- Feeds one pole of a 32 A socket from a busbar. Two per base: 100,000 a year.
- Datum: heights from the bar's middle, d forward from the base's back.
- Bar: 2 high, d 4 to 14, running sideways; the joint is permanent.
- Socket end: a flat blade 2 thick, 15.3 to 20.3 above the bar, tip at d 39.8. A sprung fork grips its flanks from the front, over the last 10 mm or so.
- The next phase's tap stands 7.5 to the side, centre to centre, and needs 5.5 of clearance.
- The way up is a passage 2.6 wide that ends at d 29.2. A plastic pad behind, its face at d 23.45, takes the connector's push 12 to 17 above the bar.
- Indoor cabinet, air up to 40 °C.

The blade must be 2 mm thick and the next phase leaves no room for anything wider, so the whole tap is one flat blank of 2 mm copper ETP. It needs no bend, and 7.5 - 2 = 5.5 mm stays clear to its neighbour.

At the bottom a fork straddles the bar. Its slot is 2.1 mm wide, 0.05 mm clear on each side, so the laser weld has almost no gap to bridge. The prongs overlap the bar by 7 mm.

The riser is 5 mm wide, from d 23.8 to 28.8: 32 / 10 = 3.2 A/mm². It stands 0.35 mm ahead of the pad, which therefore takes the connector's push before the weld is strained far.

The blade runs forward from the riser's top. Outer corners have a 1 mm radius, and the upper rear corner is cut off at 3 mm. The blank is tumbled, and tinned after welding.

The model, in CadQuery:

```python
"""Tap L1."""

import cadquery as cq

COPPER = 2
WELD_GAP = 0.05
CORNER_R = 1
PHASE = 13
BAR_Z = [104 - k * PHASE for k in range(3)]
BAR_D = (4, 14)
FORK_H, FORK_D, RISER_D, MITRE, BLADE_Z, BLADE_D = 8.2, 7, (23.8, 28.8), 3, (119.3, 124.3), 39.8


def side(x):
    return cq.Plane(origin=(x, 0, 0), xDir=(0, -1, 0), normal=(-1, 0, 0))


def tap_outline(phase):
    """Depth and height over the bar: fork, riser and blade."""
    low, high = (z - BAR_Z[phase] for z in BLADE_Z)
    fork, slot = FORK_H / 2, COPPER / 2 + WELD_GAP
    return [(FORK_D, -slot), (FORK_D, -fork), (RISER_D[1], -fork), (RISER_D[1], low), (BLADE_D, low), (BLADE_D, high),
            (RISER_D[0] + MITRE, high), (RISER_D[0], high - MITRE), (RISER_D[0], fork), (FORK_D, fork), (FORK_D, slot),
            (BAR_D[1], slot), (BAR_D[1], -slot)]


def copper_plate(outline, x):
    """A flat of copper strip that reaches left from x."""
    return cq.Workplane(side(x)).polyline(outline).close().extrude(COPPER)


def make_tap(phase):
    # the slot's inner corners stay sharp
    return (
        copper_plate(tap_outline(phase), COPPER / 2)
        .edges("|X")
        .filter(lambda e: abs(e.Center().y + BAR_D[1]) > 0.01)
        .fillet(CORNER_R)
    )


result = make_tap(0)
```
